Hot gas from a breaker's arc leaves upward through the roof of an arc chute. A plate under that roof must let the gas through and hold the arc back.

- Pocket under the roof: 64.2 x 74 mm (x by y), with 1.5 mm between the roof and the stack of plates below, which holds this piece up.
- The roof has four windows, each 25 x 33 mm, centred at x = ±15 and y = ±18.5 mm from the pocket's middle.
- Open area: at least 1,600 mm² in all.
- No opening wider than 5 mm.
- It faces arcs at 690 V and must insulate, also along its cut edges.
- 9,000 pieces a year.

The pocket sets the outside: 64 x 73.8 mm and 1.5 mm thick, with 1 mm corner radii. What remains is how to open it.

Slots give more area than round holes of the same width. Each window gets five, 24 x 4 mm with round ends, at a pitch of 6.8 mm. They stay inside the window, so the roof covers none of them. One slot has 20 x 4 + π x 2² = 92.6 mm²; twenty make 1,850 mm². The bars between them are 2.8 mm wide, and a cross about 6 mm wide in the middle lies under the roof's own cross.

GPO-3 is a glass laminate that resists arcs and tracking. It is routed and not laser cut, because a burnt edge is carbon, and current would creep along it.

The part in CadQuery (millimetres):

```python
"""Vent plate."""

import cadquery as cq

SIDES = (-1, 1)
SHELF_Z = 298
CHUTE_Y, CHUTE_Z, CHUTE_WALL = (164, 246), (SHELF_Z + 0.4, 358), 3.5
LINER_X, LINER_T, LINER_TOP = 30.5, 1.5, 352
VENT_T = CHUTE_Z[1] - CHUTE_WALL - 1 - LINER_TOP
VENTS = [(s * 15, k * 18.5) for s in SIDES for k in SIDES]
VENT_SLOT = (24, 4)
VENT_PITCH = 6.8
VENT_ROWS = 5


def make_vent_plate():
    slots = [
        (x, y + (row - (VENT_ROWS - 1) / 2) * VENT_PITCH)
        for x, y in VENTS
        for row in range(VENT_ROWS)
    ]
    return (
        cq.Workplane("XY")
        .rect(2 * (LINER_X + LINER_T), CHUTE_Y[1] - CHUTE_Y[0] - 2 * CHUTE_WALL - 1.2)
        .extrude(VENT_T)
        .edges("|Z")
        .fillet(1)
        .faces(">Z")
        .workplane(origin=(0, 0, 0))
        .pushPoints(slots)
        .slot2D(*VENT_SLOT)
        .cutThruAll()
    )


result = make_vent_plate()
```
